- **Job:** the roller of a size 50 chain link. It meets the sprocket tooth and rolls into the gap, so that the tooth doesn't scrape the bushing.
- **Quantity:** 200,000 a year.
- **Bushing it turns on:** 7.04 mm across, finished.
- **Side plates that shut it in:** 9.53 mm apart, face to face.
- **Sprocket:** tooth gaps cut for rollers of 10.16 mm at most, finished.
- **Load:** up to 3.5 kN from a tooth, across the axis, with a knock at each engagement; chain speed up to 0.8 m/s.
- **Surroundings:** brushed or dripped oil, humid air, -5 to 80 °C.

A plain ring in this quantity suits cold forming: a cup is pressed from C45 wire and its web pierced out, with little scrap. It is then hardened to about 45 HRC for the knocks, tumbled and nickel plated.

The outside is formed to 10.1 mm. This leaves 0.06 mm below the sprocket's limit for hardening growth and plating, so no grinding is planned. The 7.2 mm bore gives 0.16 mm of play on the finished bushing before the roller's own plating, room for oil and free turning. The wall is then 1.45 mm.

A length of 9.23 mm leaves 0.3 mm between the plates. All four edges are rounded 0.25 mm, because a forming die doesn't fill sharp corners easily. Pressure on the bushing is 3,500/(7.04 × 8.73) = 57 MPa.

The model, in build123d:

```python
"""Roller."""

from build123d import *

INNER_WIDTH = 9.53  # over the sprocket's tooth, 9.40 at least
ROLLER_D = 10.1  # as formed; 10.16 at most when hardened and plated
ROLLER_BORE = 7.2
ROLLER_L = INNER_WIDTH - 0.3
ROLLER_EDGE_R = 0.25

with BuildPart() as roller:
    Cylinder(ROLLER_D / 2, ROLLER_L)
    Hole(ROLLER_BORE / 2)
    fillet(roller.edges().filter_by(GeomType.CIRCLE), ROLLER_EDGE_R)

result = roller.part
```
